- Left half of a quadcopter's body, shielding two propellers.
- Datum, mm: x outward from the centre joint, y rearward, z up.
- Propellers: 76 across, at (73, −55) and (56.5, 44).
- Wired frame plate rests at z 23.5; M2.5 screws 44.5 from each rotor axis, at −30° and 44°; M2 at (8, 60), (22, −84), (26.5, −28.5), (4, 49).
- Axle: 8 across, y −3, z 2; carrier screws (52, −7), (31, −1), (38, −10), and its 3 mm peg (45, −6.5).
- Tilting camera barrel: 32 across, axis y −108, z 4.5, covered from x 38. Flanged bush, 12 across, seats at x 45; the camera lead leaves through it.
- Lamps: 21 long, hexagonal, 23 across flats, back cut flat 11.2 behind the axis, each held by a 2.2 mm screw from below, 9 behind the axis; at (67, −110.5, 10), and 55.5 from the front rotor's axis, turned out 28°.
- Other half: 2 mm dowels at (y, z) (−81.5, 12), (62, 6).
- Belly tray: M2 at (29.5, −55), (17.5, 62.5), z −4.5.
- Rear wall: SMA antenna jack, 1/4-36, at (0, 66, 17.5), shared with the other half; two battery leads, 3.3 across, leave side by side at x 10, z 6.5.
- Wheel face: x 136.8.
- Damp air; 25 a year.

Two ducts, a sleeve and two lamp pockets in one thin shell have undercuts everywhere. At 25 a year that means PA12 printed from powder, not a mould.

The bores are 79 mm, which leaves 1.5 mm round the propellers. The walls are 1.2 mm and each inlet is rounded with 4 mm. The lip is rolled out to 98 mm and left hollow and open below to save mass; it stays solid round the screws' inserts and the lamp pockets. Where the belly tray hangs, 5 mm flanges keep the ducts round.

The sleeve's bore is 34 mm, so the barrel turns with 1 mm of room. A 1.5 mm bulkhead carries the bush, thickened to 3.5 mm round its seat, which is reamed after printing. The camera lead is drawn out through a window under the sleeve and laid into an open channel. The motor leads' channels are open at the top, so a wired frame can drop in.

The model, in CadQuery:

```python
"""Left duct half."""

import math
import cadquery as cq

WALL = 1.2  # printed shells
M2_PRINTED = 2.4
M2_COARSE = 2.6
PLAY = 0.3  # a side, between printed faces
INSERT_HOLE = 5.5
BOSS_D = 6
BOSS_H = 6.5
BRIDGE_PEG = (45, -6.5)
PEG_D = 3
FRONT, REAR = (73, -55, -30), (56.5, 44, 44)
DUCT_TOP, DUCT_BOTTOM, DUCT_R = 23.5, -4.5, 39.5
INLET_R, LIP_R, LIP_ROUND, LIP_UNDER, SKIRT_R = 4, 49, 4.5, 13, 46.5
CREST_R = LIP_R - LIP_ROUND
DECK_T, DECK_R, WEB_NOTCH = 1.5, 53, (72.5, -4.2, 2)
LEAD_WAY, LEAD_TURN = 5, (45, 45)  # width; radius and angle at which the front motors' leads leave their arm
DECK_UNDER = DUCT_TOP - DECK_T
BAY = [(0, -78), (FRONT[0] - 15, -78), (FRONT[0] - 15, 52), (0, 52)]  # under the deck the lips have no skirt
PLATE_NOSE_X = 33
WING_SCREWS, REAR_SCREW = [(52, -7), (31, -1)], (8, 60)
SPARE_SCREW = (38, -10)  # fitted on the left only
CANOPY_SCREWS, TAIL_SCREW = [(22, -84), (26.5, -28.5)], (4, 49)
BAR_Y, BAR_Z, SLEEVE_R, SLEEVE_BORE = -108, 4.5, 19, 17
RIGHT_MOUTH, LEFT_MOUTH, POCKET_END, SLEEVE_END, BAR_JOINT = 11, 38, 47, 51, 56.5
FRONT_WALL, WALL_T, RECESS, CHEEK_Y, RIM_H = -89.5, 1.5, 5, -99, 2
REAR_WALL, SMA_Z = 66, 17.5
NOSE_R, LAMP_REACH, LAMP_X, LAMP_SPLAY = 13.5, 55.5, 67, 28
LAMP_Z, BAR_BOTTOM = DUCT_TOP - NOSE_R, DUCT_TOP - 2 * NOSE_R
POCKET_W, POCKET_BACK, LEDGE_W, LEDGE_T, LEDGE_CHEEK, LAMP_SCREW_Y = 21.5, 11.5, 4.8, 1.7, 8, 9
FAIRING = [(-57, 121.5, 14, 4.4), (-100, 121, -4, 9), (-128, 121, -4, 9)]  # y, outer x, lower z, corner radius
LAMP_WAY = 8
DOWELS, DOWEL_HOLE, DOWEL_BOSS = [(-81.5, 12), (62, 6)], 2.1, 5.5
TRAY_SCREWS = [(29.5, FRONT[1]), (17.5, 62.5)]
DUCT_FLANGE, DUCT_FLANGES = 5, [(145, 210), (156, 222)]  # width; from and to which angle on a front and a rear duct
COAX_WINDOW = ((47, 55), (BAR_Y - 5, BAR_Y + 12))
BUSH_X = 45
BUSH_D = 12
BUSH_L = 3.5
LEAD_D = 3.3
NOTCH_X, NOTCH_W, LEAD_Z, SHELF_LEDGE, TIE_Y = 10, 8, 6.5, (7, 2), 55  # the battery leads' way out
SHELF_LOW = LEAD_Z + LEAD_D / 2
SIDES = (-1, 1)


def polar(radius, degrees):
    return radius * math.cos(math.radians(degrees)), radius * math.sin(math.radians(degrees))


def plan(z):
    """A horizontal workplane at height z."""
    return cq.Workplane("XY", origin=(0, 0, z))


def across_x(x):
    """A workplane across the x axis, with y and z as its axes."""
    return cq.Workplane("YZ", origin=(x, 0, 0))


def block(x, y, z):
    """A box between three pairs of limits."""
    return cq.Workplane("XY").box(x[1] - x[0], y[1] - y[0], z[1] - z[0], centered=False).translate((x[0], y[0], z[0]))


def placed(body, *places):
    """Copies of a body at some locations."""
    return cq.Workplane("XY").newObject([body.val().moved(place) for place in places])


def rotor_at(rotor):
    """On a rotor's axis at z = 0, with x along its arm."""
    return cq.Location((rotor[0], rotor[1], 0), (0, 0, 1), rotor[2])


def arm_tip(rotor):
    return (rotor_at(rotor) * cq.Location((CREST_R, 0, 0))).toTuple()[0][:2]


def lead_branch():
    """Where a front motor's leads turn off along -x to pass the canopy's boss."""
    return rotor_at(FRONT) * cq.Location((-LEAD_TURN[0], 0, 0), (0, 0, 1), LEAD_TURN[1])


def lamps_at():
    """The inner and the outer lamp; each shines along its -y."""
    return [
        cq.Location((LAMP_X, FRONT[1] - LAMP_REACH, LAMP_Z)),
        cq.Location((FRONT[0], FRONT[1], LAMP_Z), (0, 0, 1), LAMP_SPLAY) * cq.Location((0, -LAMP_REACH, 0)),
    ]


def recess_circle(behind):
    """Centre y and radius of the curved recess in the front wall, so far behind its face."""
    radius = (RIGHT_MOUTH**2 + RECESS**2) / (2 * RECESS)
    return FRONT_WALL + RECESS - radius, radius + behind


def duct_ring():
    """One duct with its lip still solid."""
    shoulder = DUCT_TOP - LIP_ROUND
    return (
        cq.Workplane("XZ")
        .moveTo(DUCT_R - 1, DUCT_TOP)
        .lineTo(CREST_R, DUCT_TOP)
        .tangentArcPoint((LIP_R, shoulder), relative=False)
        .tangentArcPoint((SKIRT_R, LIP_UNDER), relative=False)
        .lineTo(DUCT_R + WALL, LIP_UNDER)
        .lineTo(DUCT_R + WALL, DUCT_BOTTOM)
        .lineTo(DUCT_R - 1, DUCT_BOTTOM)
        .close()
        .revolve(360, (0, 0, 0), (0, 1, 0))
    )


def lip_room():
    """The lip is rolled over and open below"""
    shoulder, inner = DUCT_TOP - LIP_ROUND, DUCT_R + WALL
    return (
        cq.Workplane("XZ")
        .moveTo(DUCT_R + INLET_R, DUCT_TOP - WALL)
        .lineTo(CREST_R, DUCT_TOP - WALL)
        .tangentArcPoint((LIP_R - WALL, shoulder), relative=False)
        .tangentArcPoint((SKIRT_R - 1.5, LIP_UNDER + 0.3), relative=False)
        .lineTo(SKIRT_R - 1.5, LIP_UNDER - 1)
        .lineTo(inner, LIP_UNDER - 1)
        .lineTo(inner, DUCT_TOP - INLET_R)
        .tangentArcPoint((DUCT_R + INLET_R, DUCT_TOP - WALL), relative=False)
        .close()
        .revolve(360, (0, 0, 0), (0, 1, 0))
    )


def wing(wall=0.0):
    """The round-nosed lamp bar that sweeps round a front duct and fades into its lip; with a wall, the room in it."""
    root = DUCT_R + (WALL + 0.3 if wall else 0.5)
    sections = []
    for y, outer, low, corner in FAIRING:
        right, bottom, top, radius = outer - wall, low + wall, DUCT_TOP + 0.3 - wall, corner - wall
        sections.append(
            cq.Workplane("XZ", origin=(0, y - wall, 0))
            .moveTo(SLEEVE_END, bottom)
            .lineTo(right - radius, bottom)
            .tangentArcPoint((right, bottom + radius), relative=False)
            .lineTo(right, top - radius)
            .tangentArcPoint((right - radius, top), relative=False)
            .lineTo(SLEEVE_END, top)
            .close()
            .val()
        )
    limit = cq.Solid.makeLoft(sections, True)

    low, high = BAR_BOTTOM + wall, DUCT_TOP - wall
    inner = [(root + 2.5, high), (root, high - 3.5)] if wall else [(root, high)]
    return (
        cq.Workplane(cq.Plane(origin=(FRONT[0], FRONT[1], 0), xDir=(*polar(1, -105), 0), normal=(*polar(1, -195), 0)))
        .polyline([(LAMP_REACH, high), *inner, (root, low), (LAMP_REACH, low)])
        .threePointArc((LAMP_REACH + NOSE_R - wall, LAMP_Z), (LAMP_REACH, high))
        .close()
        .revolve(110, (0, 0, 0), (0, 1, 0))
        .intersect(limit)
    )


def bar_section(x, y, z, radius, back):
    """A round nose with a flat top that runs back to the ducts."""
    foot = (y + math.sqrt(max(radius**2 - (z - BAR_BOTTOM) ** 2, 0)), BAR_BOTTOM)
    return (
        across_x(x)
        .polyline([(y, z + radius), (back, z + radius), (back, BAR_BOTTOM), foot])
        .threePointArc((y - radius, z), (y, z + radius))
        .close()
    )


def sleeve(mouth):
    """The solid sleeve from its mouth out to the inner lamp."""
    back, lamp_y = FRONT_WALL + WALL_T, FRONT[1] - LAMP_REACH
    taper = cq.Solid.makeLoft(
        [
            bar_section(SLEEVE_END, BAR_Y, BAR_Z, SLEEVE_R, back).val(),
            bar_section(BAR_JOINT, lamp_y, LAMP_Z, NOSE_R, back).val(),
        ],
        True,
    )
    return (
        across_x(mouth)
        .moveTo(BAR_Y, BAR_Z)
        .circle(SLEEVE_R)
        .extrude(POCKET_END - mouth)
        .union(bar_section(POCKET_END, BAR_Y, BAR_Z, SLEEVE_R, back).extrude(SLEEVE_END - POCKET_END))
        .union(taper)
    )


def web_blend():
    """The lips' rounding, carried round the notch between two ducts."""
    throat, shoulder = WEB_NOTCH[2], DUCT_TOP - LIP_ROUND
    depth = LIP_ROUND + 0.5
    funnel = (
        cq.Workplane("XZ")
        .moveTo(throat + LIP_ROUND, DUCT_TOP)
        .lineTo(throat + LIP_ROUND, DUCT_TOP + 1)
        .lineTo(0, DUCT_TOP + 1)
        .lineTo(0, shoulder - 2)
        .lineTo(throat, shoulder - 2)
        .lineTo(throat, shoulder)
        .tangentArcPoint((throat + LIP_ROUND, DUCT_TOP), relative=False)
        .close()
        .revolve(360, (0, 0, 0), (0, 1, 0))
    )
    corners = [(duct[0] - WEB_NOTCH[0], duct[1] - WEB_NOTCH[1]) for duct in (FRONT, WEB_NOTCH, REAR)]
    return (
        plan(DUCT_TOP)
        .circle(throat + LIP_ROUND + 1)
        .extrude(-depth)
        .intersect(plan(DUCT_TOP).polyline(corners).close().extrude(-depth))
        .cut(funnel)
    )


def duct_flange(duct, start, end):
    """A round-ended strip along the foot of a duct."""
    inner = DUCT_R + WALL / 2
    outer, middle = inner + DUCT_FLANGE, (start + end) / 2
    return (
        cq.Workplane("XY", origin=(duct[0], duct[1], DUCT_BOTTOM))
        .moveTo(*polar(inner, start))
        .threePointArc(polar(inner, middle), polar(inner, end))
        .tangentArcPoint(polar(outer, end), relative=False)
        .threePointArc(polar(outer, middle), polar(outer, start))
        .tangentArcPoint(polar(inner, start), relative=False)
        .close()
        .extrude(WALL)
    )


def duct_half(mouth):
    """Two ducts, their deck, the end walls, a sleeve and two lamp pockets."""
    ducts, wall_back = [FRONT[:2], REAR[:2]], FRONT_WALL + WALL_T
    ducts_at = [cq.Location((x, y, 0)) for x, y in ducts]
    top_bosses = [REAR_SCREW, *CANOPY_SCREWS, TAIL_SCREW]
    tips = [arm_tip(FRONT), arm_tip(REAR)]

    # what stays solid inside the hollow lips
    lamp_spot = block(
        (-POCKET_W / 2 - WALL, POCKET_W / 2 + WALL), (POCKET_BACK + WALL - 40, POCKET_BACK + WALL), (-20, 20)
    )
    solid_spots = (
        plan(DUCT_TOP)
        .pushPoints(top_bosses + tips)
        .circle(BOSS_D / 2 + 0.3)
        .extrude(-BOSS_H)
        .union(placed(lamp_spot, *lamps_at()))
        .union(block((0, BAR_JOINT), (BAR_Y, CHEEK_Y + 3), (DUCT_BOTTOM, DUCT_TOP)))
    )

    half = placed(duct_ring(), ducts_at[0]).union(placed(duct_ring(), ducts_at[1])).union(wing()).union(sleeve(mouth))

    y, radius = recess_circle(0.5)
    deck = (
        plan(DUCT_TOP)
        .polyline([
            (0, wall_back), (PLATE_NOSE_X, wall_back), (POCKET_END, CHEEK_Y + 1), FRONT[:2],
            WEB_NOTCH[:2], REAR[:2], (20, REAR_WALL), (0, REAR_WALL),
        ])
        .close()
        .extrude(-DECK_T)
        .polyline([
            (-1, -80), (FRONT[0] - DECK_R, -80), (FRONT[0] - DECK_R, -14), (18, -14),
            (18, 12), (REAR[0] - DECK_R, 30), (REAR[0] - DECK_R, 45), (-1, 45),
        ])
        .close()
        .cutBlind(-DECK_T)
        .pushPoints(ducts)
        .circle(CREST_R - 0.5)
        .cutBlind(-DECK_T)
        .moveTo(*WEB_NOTCH[:2])
        .circle(WEB_NOTCH[2] + LIP_ROUND + 0.5)
        .cutBlind(-DECK_T)
        .moveTo(0, y)
        .circle(radius)
        .cutBlind(-DECK_T)
    )
    half = half.union(deck).union(web_blend().translate((WEB_NOTCH[0], WEB_NOTCH[1], 0)))

    y, radius = recess_circle(0)
    height = DUCT_TOP + RIM_H - DUCT_BOTTOM
    tall = (DUCT_BOTTOM - 1, DUCT_TOP + RIM_H + 1)
    front_wall = (
        plan(DUCT_BOTTOM)
        .polyline([
            (0, FRONT_WALL), (PLATE_NOSE_X, FRONT_WALL), (POCKET_END + 1, CHEEK_Y - 0.5),
            (POCKET_END + 1, CHEEK_Y + 1.5), (PLATE_NOSE_X + 0.5, wall_back), (0, wall_back),
        ])
        .close()
        .extrude(height)
        .moveTo(0, y)
        .circle(radius + WALL_T)
        .extrude(height)
        .moveTo(0, y)
        .circle(radius)
        .cutBlind(height)
        .cut(block((-PLATE_NOSE_X / 2, PLATE_NOSE_X / 2), (FRONT_WALL - 40, FRONT_WALL), tall))
        .cut(block((-100, 0), (-150, 150), tall))
        .cut(block((PLATE_NOSE_X, 100), (-150, 150), (DUCT_TOP, tall[1])))  # the rim that locates the plate
    )
    half = half.union(front_wall).union(block((0, 23), (REAR_WALL - WALL_T, REAR_WALL), (DUCT_BOTTOM, DUCT_TOP)))

    # the battery leads are laid in from below and tied under a ledge
    half = half.cut(
        block((NOTCH_X - NOTCH_W / 2, NOTCH_X + NOTCH_W / 2), (REAR_WALL - WALL_T, REAR_WALL), (DUCT_BOTTOM, SHELF_LOW))
    ).union(
        block(
            (NOTCH_X - SHELF_LEDGE[0] / 2, NOTCH_X + SHELF_LEDGE[0] / 2),
            (TIE_Y - 3, REAR_WALL - 0.5),
            (SHELF_LOW, SHELF_LOW + SHELF_LEDGE[1]),
        )
    )

    half = half.cut(plan(0).pushPoints(ducts).circle(DUCT_R).extrude(50, both=True))
    half = (
        half.edges("%CIRCLE")
        .filter(lambda e: abs(e.radius() - DUCT_R) < 0.01 and abs(e.Center().z - DUCT_TOP) < 0.01)
        .fillet(INLET_R)
    )
    for room in (wing(WALL), *(placed(lip_room(), at) for at in ducts_at)):
        half = half.cut(room.cut(solid_spots))
    bay_depth = DECK_UNDER - LIP_UNDER + 0.5
    half = half.cut(
        plan(DECK_UNDER)
        .polyline(BAY)
        .close()
        .extrude(-bay_depth)
        .pushPoints(ducts)
        .circle(CREST_R - 0.5)
        .cutBlind(-bay_depth)
    )

    # where the fairing rises, cheeks and a back wall carry the outer lamp's ledge under it
    cheeks = block(
        (-POCKET_W / 2 - WALL, POCKET_W / 2 + WALL),
        (POCKET_BACK - LEDGE_W, POCKET_BACK + WALL),
        (-NOSE_R, LEDGE_CHEEK - NOSE_R),
    )
    half = half.union(placed(cheeks, lamps_at()[1]))
    for number, at in enumerate(lamps_at()):  # lamp pockets with their ledges and wire ways
        width = (-POCKET_W / 2, POCKET_W / 2)
        half = half.cut(placed(block(width, (-30, POCKET_BACK), (LEDGE_T - NOSE_R, 30)), at))
        half = half.cut(placed(block(width, (-30, POCKET_BACK - LEDGE_W), (-30, 0)), at))
        screw = plan(-NOSE_R).moveTo(0, LAMP_SCREW_Y).circle(M2_PRINTED / 2).extrude(LEDGE_T + 0.5, both=True)
        half = half.cut(placed(screw, at))
        for end in SIDES[: 2 - number]:
            half = half.cut(placed(across_x(end * POCKET_W / 2).circle(LAMP_WAY / 2).extrude(4, both=True), at))

    half = half.union(plan(DUCT_TOP).pushPoints(top_bosses).circle(BOSS_D / 2).extrude(-BOSS_H))
    half = half.union(plan(DUCT_BOTTOM).pushPoints(TRAY_SCREWS).circle(BOSS_D / 2 + 0.2).extrude(BOSS_H))
    for duct, (start, end) in zip(ducts, DUCT_FLANGES):  # flanges keep the ducts round where the belly tray hangs on them
        half = half.union(duct_flange(duct, start, end))
    # and a rib hangs the front boss from the deck
    root, boss = FRONT[0] - DUCT_R - WALL / 2, TRAY_SCREWS[0][0] - BOSS_D / 2
    half = half.union(
        cq.Workplane("XZ", origin=(0, FRONT[1], 0))
        .polyline([
            (root, DUCT_BOTTOM + BOSS_H), (root, DUCT_TOP - INLET_R), (root - WALL, DECK_UNDER + 0.5),
            (FRONT[0] - DECK_R + 1, DECK_UNDER + 0.5), (boss, DUCT_BOTTOM + BOSS_H),
        ])
        .close()
        .extrude(WALL / 2, both=True)
    )
    half = half.union(across_x(0).pushPoints(DOWELS).circle(2.8).circle(DOWEL_HOLE / 2).extrude(DOWEL_BOSS))

    half = (
        half.copyWorkplane(plan(DUCT_TOP))
        .pushPoints(top_bosses)  # holes for heat-set inserts
        .cskHole(3, 3.5, 90, INSERT_HOLE)
        .pushPoints(tips)
        .cskHole(3.5, 4, 90, INSERT_HOLE)
        .pushPoints([*WING_SCREWS, SPARE_SCREW])  # the deck is clamped between the plate's wing and the axle bridge
        .hole(M2_COARSE, 2 * DECK_T)
        .pushPoints([BRIDGE_PEG])
        .hole(PEG_D + 2 * PLAY, 2 * DECK_T)
    )
    underside = cq.Workplane(cq.Plane(origin=(0, 0, DUCT_BOTTOM), xDir=(1, 0, 0), normal=(0, 0, -1)))
    half = half.copyWorkplane(underside).pushPoints([(x, -y) for x, y in TRAY_SCREWS]).cskHole(3, 3.5, 90, INSERT_HOLE)

    # the motor leads' channels are open at the top all the way to the bay, so the wired frame drops in
    across, deep = (-LEAD_WAY / 2, LEAD_WAY / 2), (LIP_UNDER - 1, DUCT_TOP + 1)
    channel = block((-CREST_R - 1, 1 - DUCT_R), across, (DUCT_TOP - 5, DUCT_TOP + 1))
    half = (
        half.cut(placed(channel, rotor_at(FRONT), rotor_at(REAR)))
        .cut(placed(block((-DECK_R - 5, -CREST_R), across, deep), rotor_at(REAR)))
        .cut(placed(block((-20, 0.5), across, deep), lead_branch()))
    )
    # SMA jack, 1/4-36
    half = half.cut(cq.Workplane("XZ", origin=(0, REAR_WALL, SMA_Z)).circle(6.5 / 2).extrude(4, both=True))

    half = half.cut(across_x(0).moveTo(BAR_Y, BAR_Z).circle(SLEEVE_BORE).extrude(SLEEVE_END - 1))
    half = half.cut(
        cq.Solid.makeCone(
            SLEEVE_BORE + 0.4, SLEEVE_BORE - 0.1, 0.5, cq.Vector(mouth, BAR_Y, BAR_Z), cq.Vector(1, 0, 0)
        )
    )
    # the bore follows the sleeve's taper
    bore_end = LAMP_X - POCKET_W / 2 - WALL_T
    half = half.cut(
        cq.Solid.makeLoft(
            [
                across_x(SLEEVE_END - 1).moveTo(BAR_Y, BAR_Z).circle(SLEEVE_BORE).val(),
                across_x(bore_end).moveTo(FRONT[1] - LAMP_REACH + 1, LAMP_Z - 1).circle(NOSE_R - 2.5).val(),
            ],
            True,
        )
    )
    # powder runs out of the lip here
    return half.cut(
        block((POCKET_END + 0.5, SLEEVE_END + 2), (CHEEK_Y + 1.5, CHEEK_Y + 7), (LIP_UNDER - 1, LIP_UNDER + 4.5))
    )


def cable_way(depth=10):
    """From the end of a sleeve back along the duct into the middle bay"""
    return placed(block((-3, 3), (-9.5, 9.5), (-depth, 0)), cq.Location((45.5, -93.5, BAR_Z + 6), (0, 0, 1), 40))


half = duct_half(LEFT_MOUTH)
# bulkhead for the pivot bush
half = half.union(
    across_x(BUSH_X).moveTo(BAR_Y, BAR_Z).circle(SLEEVE_BORE + 0.5).circle(BUSH_D / 2).extrude(WALL_T)
)
# the camera's lead is drawn out here and laid into an open channel
half = half.cut(block(*COAX_WINDOW, (BAR_Z - SLEEVE_R, BAR_Z)))
half = half.cut(cable_way(2 * SLEEVE_R))
half = half.union(
    across_x(BUSH_X).moveTo(BAR_Y, BAR_Z).circle(BUSH_D / 2 + 2).circle(BUSH_D / 2).extrude(BUSH_L)
)

result = half
```
